- Closes the rod end of a robot's counterbalance cylinder, and guides and seals the rod.
- Datum: the front face of the end block; positive is outward.
- Block: 104 mm wide, bore 70.08 mm. A 12 mm oil way crosses the bore with its centre at -28 mm and must stay open.
- Four M12 tie rods stand on a 76 mm square and end at +30 mm; their nuts are 10.8 mm high.
- Rod: 35 mm, hard-chromed, stroke 190 mm, little side load.
- Stock seals: rod seal 35 × 45 × 7, wiper 35 × 45 × 7 in plain polyurethane, O-ring 60.5 × 5.
- A bellows with a 56 mm neck fits on outside.
- Oil at 106 bar in work and 160 bar at most, which is 46 kN outward.
- Make 800 a year.

Three seals and a bearing share one short piece, so it is turned from continuous-cast ductile iron bar. The graphite lets the chromed rod run directly in a 35.1 mm bore, 32 mm long, and the small side load needs no separate bush.

The spigot is 69.96 mm in diameter and 22 mm deep, ending where the oil way begins. The O-ring lies in a groove on its outside. The rod seal sits inside, behind a 43.6 mm lip over which it snaps. Between the two grooves 8.2 mm of iron remain. The rod bore's edge behind the rod seal is broken by 0.2 mm at most, which keeps the gap at the seal's back to 0.25 mm. The 0.6 mm chamfer of the other edges would widen it to 0.65 mm, and the oil would press the seal into it.

The flange is 16 mm thick, which leaves the tie rods 3 mm beyond their nuts. It starts as a 132 mm disc and is milled to a 104 mm square, as wide as the block, so its corners stay round. Four 13.5 mm holes take the rods. The 56 mm nose takes the wiper inside and the bellows outside. From a seat open in front, the outgoing rod could drag a plain polyurethane wiper out, so the wiper lies in a groove 7.2 mm wide, behind a lip with a 41 mm bore. The lip covers 2 mm of the wiper's rim all round, and leaves 3 mm round the rod for its scraping edge. The wiper is folded to pass the lip, before the rod goes in.

The model, in build123d:

```python
"""Gland."""

from functools import cache
from typing import NamedTuple
from build123d import *

PLAY = 0.04
LEAD = 0.6  # lead-in chamfer
PITCH = {3: 0.5, 4: 0.7, 5: 0.8, 6: 1, 8: 1.25, 10: 1.5, 12: 1.75, 16: 2, 20: 2.5, 24: 3}
CLEAR = {3: 3.4, 4: 4.5, 5: 5.5, 6: 6.6, 8: 9, 10: 11, 12: 13.5, 16: 17.5}
BORE_D = 70
ROD_D = 35
BLOCK_W = 104
TIE_PITCH = 76
GLAND_FLANGE = 16


def corners_of(w, h):
    return (w / 2, h / 2), (-w / 2, h / 2), (-w / 2, -h / 2), (w / 2, -h / 2)


Z = (0, 0, 1)


class Drill(NamedTuple):
    """A hole from z = 0 of its frame down. With thread, d is the thread's size and thread its length. flat: a spot face; cone: with the drill's point."""
    at: Location
    d: float
    depth: float
    thread: float = 0
    pitch: float = 0
    reamed: bool = False
    flat: bool = False
    cone: bool = False

    @property
    def core(self):
        return round(self.d - (self.pitch or PITCH[self.d]) + 0.001, 1) if self.thread else self.d


class Seat(NamedTuple):
    """A milled face or bore whose floor is z = 0 of its frame. island: a boss left standing;
    span: stretches the circle to a rounded rectangle; fit: a finished wall with a lead-in at its mouth; undercut: a groove in a bore."""
    at: Location
    d: float
    height: float
    fit: bool = False
    span: tuple = (0, 0)
    island: float = 0
    undercut: bool = False


TIES = corners_of(TIE_PITCH, TIE_PITCH)


def outline(corners):
    """A flat face through corners (x, y) or (x, y, radius)."""
    turn = sum(a[0] * b[1] - b[0] * a[1] for a, b in zip(corners, [*corners[1:], corners[0]]))
    with BuildSketch() as sketch:
        Polygon(*[c[:2] for c in (corners if turn > 0 else corners[::-1])], align=None)
        for c in corners:
            if len(c) > 2:
                fillet(sketch.vertices().sort_by_distance((*c[:2], 0))[0], c[2])
    return sketch.sketch


def oblong(w, h, r):
    with BuildSketch() as sketch:
        if max(w, h) - 2 * r < 1e-6:
            Circle(r)
        elif min(w, h) - 2 * r < 1e-6:
            SlotOverall(max(w, h), min(w, h), rotation=0 if w > h else 90)
        else:
            RectangleRounded(w, h, r)
    return sketch.sketch


def slab(face, z0, z1, at=Location(), edge=0):
    """The face extruded from z0 to z1 of a frame, its upper edge rounded."""
    with BuildPart() as part:
        extrude(Pos(0, 0, z0) * face, amount=z1 - z0, dir=Z)
        if edge:
            fillet(part.edges().group_by(Axis.Z)[-1], edge)
    return at * part.part


def spun(corners, at=Location()):
    """Corners (r, z) revolved about z of a frame."""
    with BuildPart() as part:
        revolve(Plane.XZ * outline(corners), Axis.Z)
    return at * part.part


def tube(outer, inner, z0, z1, at=Location()):
    return spun([(inner / 2, z0), (outer / 2, z0), (outer / 2, z1), (inner / 2, z1)], at)


def broken(corners, size=0.5):
    """A turned profile (r, z), anticlockwise, with a lead-in chamfer on every square outside corner."""
    out = []
    for a, b, c in zip([corners[-1], *corners], corners, [*corners[1:], corners[0]]):
        u, v = Vector(*b) - Vector(*a), Vector(*c) - Vector(*b)
        if b[0] > 0 and u.normalized().cross(v.normalized()).Z > 0.99 and min(u.length, v.length) > 2.4 * size:
            out += [tuple(Vector(*b) - u.normalized() * size)[:2], tuple(Vector(*b) + v.normalized() * size)[:2]]
        else:
            out.append(b)
    return out


@cache
def cutter(f):
    if isinstance(f, Drill) and f.cone:
        return spun([(0, -f.depth - 0.3 * f.d), (f.d / 2, -f.depth), (f.d / 2, 0.4), (0, 0.4)])
    if isinstance(f, Drill):
        steps = [(f.core / 2, -f.depth), (f.core / 2, -f.thread), (f.d / 2, -f.thread)] if f.thread else [(f.d / 2, -f.depth)]
        return spun([(0, -f.depth), *steps, (f.d / 2, 0.4), (0, 0.4)])
    if any(f.span):
        return slab(oblong(f.span[0] + f.d, f.span[1] + f.d, f.d / 2), 0, f.height)
    mouth = [(f.d / 2, f.height - LEAD), (f.d / 2 + LEAD + 0.2, f.height + 0.2)] if f.fit else [(f.d / 2, f.height)]
    return spun([(f.island / 2, 0), (f.d / 2, 0), *mouth, (f.island / 2, mouth[-1][1])])


def machined(blank, features):
    """The blank with its seats milled, then its holes drilled and tapped."""
    with BuildPart() as part:
        add(blank)
        for f in features:
            if isinstance(f, Seat) and f.d > 30:
                add(f.at * cutter(f._replace(at=None)), mode=Mode.SUBTRACT)
        for kind in (Seat, Drill):
            if cuts := [f.at * cutter(f._replace(at=None)) for f in features if isinstance(f, kind) and (kind is Drill or f.d <= 30)]:
                add(cuts, mode=Mode.SUBTRACT)
    return part.part


def stepped(outside, inside=None, chamfer=0.5):
    """A profile from diameters and the heights between them: z0, d, z1, d, z2 ..."""
    def side(steps):
        return [(d / 2, z) for d, a, b in zip(steps[1::2], steps[0::2], steps[2::2]) for z in (a, b)]
    return broken(side(outside) + side(inside or (outside[0], 0, outside[-1]))[::-1], chamfer)


GLAND_NOSE = 30
GLAND_PROFILE = stepped((-22, BORE_D - PLAY, 0, 132, GLAND_FLANGE, 56, GLAND_NOSE), (-22, 43.6, -11.4, ROD_D + 0.1, GLAND_NOSE - 9, 41, GLAND_NOSE), 0.6)  # the rod bore, between the lips that hold the rod seal and the wiper
GLAND_GROOVES = [(30.7, 36, -14.3, -8.7), (17, 22.5, -19, -11), (20, 22.5, GLAND_NOSE - 9, GLAND_NOSE - 1.8)]  # O-ring, rod seal, wiper; the rod seal's leaves only 0.2 of the chamfer at its back
GLAND_CUTS = [*(Seat(Rot(0, 0, 90 * k) * Pos(BLOCK_W / 2 + 10, 0, -0.5), 20, GLAND_FLANGE + 1, span=(0, 84)) for k in range(4)), *(Drill(Pos(x, y, GLAND_FLANGE), CLEAR[12], GLAND_FLANGE + 1) for x, y in TIES)]
profile = GLAND_PROFILE
grooves = GLAND_GROOVES
cuts = GLAND_CUTS

with BuildPart() as part:
    add(spun(profile))
    for r0, r1, z0, z1 in grooves:
        add(tube(2 * r1, 2 * r0, z0, z1), mode=Mode.SUBTRACT)

result = machined(part.part, cuts) if cuts else part.part
```
